We need a carrier for three operating switches on the side wall of a robot's cabinet, 40 a year. The wall is 2 mm aluminium sheet, 5052, with an opening 550 wide and 216 high that your part has to cover.

Datum: the opening's centre, seen from outside. All three switches sit 250 mm to the left:
- an emergency stop, 72 below, with a 22 mm shank and a 58 mm collar;
- a reset button, 5 above, with a 12 mm shank;
- the main isolator, 83 above, with a 22 mm shank and a 46 mm collar.

The isolator's contacts reach 67 mm behind the face it sits on, and its stiff supply leads need room to bend inside the cabinet. So bring the switches outward, but by no more than 30 mm, since the vehicle passes close to people. Somebody will hit the stop button hard. Dry rooms.

A shallow pan over the opening covers it and moves the switches out at the same time. It stands 22 mm proud, which frees that much depth behind the isolator and keeps within the 30 mm allowed.

It is laser cut from 2 mm 5052 sheet, the wall's own alloy and thickness, bent on four sides and welded to the wall. At 40 a year this needs no press tool.

The pan is 570 × 235 mm, so its rim lands on the wall about 8 mm outside the opening all round. The four sides stop 5 mm short of each corner. The bends then don't run into each other, and the corners need no closing weld.

The holes are 22.5 mm for the two large operators and 12.3 mm for the reset button. The stop's collar is the tightest: its edge lies 279 mm from the centre, and the flat face ends at 281 mm.

The model, in build123d:

```python
"""Switch pod. A shallow pan with open corners, welded on the left wall; it carries the stop and reset buttons and the isolator."""

from types import SimpleNamespace as Sizes
from build123d import *

PANEL = Sizes(t=2, gap=1, screw_in=15, screw_zs=(431, 745), opening=296, opening_top=600, vent=(60, 6), vent_z=480, duct=(-120, 720))
POD = Sizes(l=570, h=235, z=677, deep=22, stop=(250, 605), reset=(250, 682), switch=(250, 760), window=(550, 216), button=22.5)
PENDANT = Sizes(w=300, h=231, deep=50, shoulder=207, crown=150, r=16, front=16, wall=3, edge=5, bevel=14, z=545, y=-426,
                screen=(261, 163), screen_y=102, display=(273, 175, 9), stop=(-25, 206), power=(24, 207), power_d=12,
                screws=(286, 165), slot=(4.4, 3.6), head_room=7, gland=(-4, -25.5), gland_d=12, freedrive=(-4, -25.5), studs=(205, 110), stud=6, stud_l=4)
DOWN = (Align.CENTER, Align.CENTER, Align.MAX)


def level(z):
    return Plane.XY.offset(z)


def bent(points, t, plane=Plane.XZ):
    """The section of a sheet along its middle line, bent at an inside radius of one thickness."""
    with BuildSketch(plane) as sketch:
        with BuildLine():
            FilletPolyline(*points, radius=1.5 * t)
        trace(line_width=t)
    return sketch.sketch


def holes(face, points, d, depth):
    with Locations(*[face.location * Pos(*p) for p in points]):
        Cylinder(d / 2, depth, align=DOWN, mode=Mode.SUBTRACT)


def channel(w, top, low, t):
    """The middle line of a channel that opens downward."""
    x, z = (w - t) / 2, top - t / 2
    return [(-x, low), (-x, z), (x, z), (x, low)]


p, t = POD, PANEL.t
with BuildPart() as pod:
    extrude(bent(channel(p.l, p.deep, 0, t), t), p.h / 2 - 2.5 * t, both=True)
    extrude(bent(channel(p.h, p.deep, 0, t), t, Plane.YZ), p.l / 2 - 2.5 * t, both=True)
    holes(level(p.deep), [(-y, z - p.z) for y, z in (p.stop, p.switch)], p.button, t)
    holes(level(p.deep), [(-p.reset[0], p.reset[1] - p.z)], PENDANT.power_d + 0.3, t)

result = pod.part
```
